Around the light ring on the left of the robot's head we want a white border, so that the ring looks set into the head and not stuck on.

The ring is a U, open upward, centred at x = 8, z = 46 (x forward, z up). Its outer radius is 50 mm and it stands 4 mm off the head's flank. The flank is curved both ways: it lies 130, 137 and 140 mm from the head's middle at z = 13, 45 and 74. The upper head shell's rim passes over the open end, crossing z = 74 at x = 0 and falling 3.3 degrees toward the face. Behind, a black band begins at x = -56.

The border carries no load beyond a cleaning cloth. It should leave part of the ring's edge free to glow. 150 a year.

This is a thin strip that must lie snugly on a doubly curved surface. A strip cut from flat sheet would spring off at its ends. I print it in PA12 powder with the flank's curve in its back, paint it white and bond it on.

It starts 0.3 mm outside the ring, at 50.3 mm radius, so both can be glued without a fight over tolerance. It is 6 mm wide, which leaves about 8 mm of bare head before the black band.

The height does the visual work. The strip stands 2.4 mm off the head and the ring 4 mm. That covers the ring's glue line and leaves 1.6 mm of its edge showing all round. The two ends are cut to the slope of the upper shell's rim, with a gap of about 1 mm, so the border appears to run on underneath it.

CAD program (CadQuery, mm):

```python
"""Left ear bezel."""

import math
import cadquery as cq

SIDES = (-1, 1)  # rear, front
BOND = 0.15
RIM_Z, RIM_TILT, CROWN_TOP, CHIN_FLOOR = 74, 3.3, 162, -53
CHIN_ROWS = [(-62, -52, 52, 52, 2), (-53, -77, 76, 74, (2, 2.2)), (-37, -110, 96, 98, (2, 2.4)), (-15, -147, 109, 117, (2, 2.7)), (13, -188, 114, 130, (1.95, 2.9)), (45, -224, 118, 137, (1.9, 3)),
             (74, -248, 121, 140, (1.9, 3)), (100, -260, 124, 142, (1.9, 3)), (126, -266, 127, 144, (1.9, 3))]
EAR_X = 8
EAR_Z = 46
EAR_R = 50
BEZEL_W = 6
BEZEL_H = 2.4


def ring(points):
    return cq.Wire.assembleEdges([cq.Edge.makeSpline(points, periodic=True, parameters=list(range(len(points) + 1)))])


def plan(rear, front, half, full, widest=0, count=40):
    """Points round an oval that is widest at that x; full may differ (behind, ahead)."""
    points = []
    for k in range(count):
        c, s = math.cos(2 * math.pi * k / count), math.sin(2 * math.pi * k / count)
        n = full[c > 0] if isinstance(full, tuple) else full
        r = (abs(c) ** n + abs(s) ** n) ** (-1 / n)
        points.append((widest + r * c * (front - widest if c > 0 else widest - rear), r * s * half))
    return points


def skin(levels, depth=0, steps=16):
    """A smooth solid through levels of points that rise one above the other, or the solid that far under its surface (above it, if negative)."""
    count, run, rings = len(levels[0]), [0], []
    for low, high in zip(levels, levels[1:]):
        run.append(run[-1] + sum(map(math.dist, low, high)) / count)
    ribs = [cq.Edge.makeSpline([cq.Vector(*level[k]) for level in levels], parameters=run) for k in range(count)]
    for i in range(steps + 1):
        at = run[-1] * i / steps
        points = [rib.positionAt(at, mode="parameter") for rib in ribs]
        round_ways = [(points[(k + 1) % count] - points[k - 1]) * 8 - (points[(k + 2) % count] - points[k - 2]) for k in range(count)]
        points = [p - way.cross(rib.tangentAt(at, mode="parameter")).normalized() * depth for p, way, rib in zip(points, round_ways, ribs)]
        if i in (0, steps):  # flat ends
            level_z = sum(q.z for q in points) / count
            points = [cq.Vector(p.x, p.y, level_z) for p in points]
        rings.append(ring(points))
    return cq.Solid.makeLoft(rings)


def head_skin(depth=0):
    """The levels near the rim lean with it."""
    rows, levels = CHIN_ROWS, []
    for z, rear, front, half, full in rows:
        lean = math.tan(math.radians(RIM_TILT)) * max(0, 1 - abs(z - RIM_Z) / (CROWN_TOP - RIM_Z if z > RIM_Z else RIM_Z - CHIN_FLOOR))
        lean *= z not in (rows[0][0], rows[-1][0])
        levels.append([(x, y, z - x * lean) for x, y in plan(rear, front, half, full, 0, 48)])
    return cq.Workplane(obj=skin(levels, depth, 18))


def overlay(cutter, high, low=BOND):
    """The layer over the chin that lies inside the cutter."""
    return head_skin(-high).intersect(cutter).cut(head_skin(-low))


def ear_block(r, short=0, y0=60, y1=200):
    """The ear's side view (x, z) drawn out from y0 to y1."""
    top = [RIM_Z - 1 - short - (EAR_X + s * r) * math.tan(math.radians(RIM_TILT)) for s in SIDES]
    bend = r - 0.5
    return (
        cq.Workplane("XZ", origin=(0, y0, 0))
        .moveTo(EAR_X - r, top[0])
        .lineTo(EAR_X - r, EAR_Z - r + bend)
        .tangentArcPoint((bend, -bend), relative=True)
        .lineTo(EAR_X + r - bend, EAR_Z - r)
        .tangentArcPoint((bend, bend), relative=True)
        .lineTo(EAR_X + r, top[1])
        .close()
        .extrude(y0 - y1)
    )


def ear_track(r, wide, short=0):
    """The cutter for a U of that middle radius, whose ends stop 1 mm short of the rim, and that much more."""
    return ear_block(r + wide / 2, short).cut(ear_block(r - wide / 2, short - 1))


result = overlay(ear_track(EAR_R + 0.3 + BEZEL_W / 2, BEZEL_W), BEZEL_H)
```
